- Crossbar that takes the thrust of two track tensioning rods into a robot's side frame. The datum is the centre of the frame's window, on the track's middle plane.
- Frame: a 20 mm plate with a window 20.4 mm square.
- Rods: M10, square to the bar, 49.5 mm either side of the middle plane, with a nut on each face of the bar.
- Force: each of the track's two runs can pull 2.04 kN, so the rods share 4.1 kN.
- Room: the hull's side stands 66 mm from the middle plane. A plate on it reaches up to 14 mm below the bar's axis.
- Number needed: 40 a year, in mud and spray.

A length of bright-drawn 20 mm square bar fills the window with 0.4 mm of play and cannot turn in it. Hot-rolled bar will not do: it may measure 20.5 mm, and the window is 20.4 mm. Each rod pushes with 2.04 kN, 39.5 mm outside the plate, which gives 81 N m. The solid section there has a modulus of 1,333 mm³, so the stress is 60 MPa. Mild steel S235 carries that with a factor of almost four, and nothing dearer is needed.

The bar is sawn to 120 mm, which leaves 6 mm to the hull's side and 5 mm of metal beyond each hole. The 11 mm holes give the rods play while the two nuts are set unequally to align the idler. They lie at the ends, where bending has died away, so they cost no strength. Sawing, drilling and rounding the long edges to 1 mm are all the work, followed by paint.

The model, in FreeCAD:

```python
"""Tension bar. Its length runs along z and the rods along x; y is up."""

import FreeCAD as App
import Part
from FreeCAD import Vector

CLEAR = {3: 3.4, 4: 4.5, 5: 5.5, 6: 6.6, 8: 9, 10: 11}  # ISO 273 medium
TRACK_W = 120
BAR = 20
ROD_Y = 49.5
REAR = Vector(1, 0, 0)


def slab(length, width, radius, z0, z1):
    """A block with round upright corners."""
    block = Part.makeBox(length, width, z1 - z0, Vector(-length / 2, -width / 2, z0))
    upright = [e for e in block.Edges if abs(e.CenterOfMass.z - (z0 + z1) / 2) < 1e-6]
    return block.makeFillet(radius, upright)


def drill(shape, points, way, d, depth):
    return shape.cut([Part.makeCylinder(d / 2, depth, p, way) for p in points])


p = slab(BAR, BAR, 1, -TRACK_W / 2, TRACK_W / 2)
p = drill(p, [Vector(-BAR / 2, 0, s * ROD_Y) for s in (-1, 1)], REAR, CLEAR[10], BAR)

result = p
Part.show(result)
```
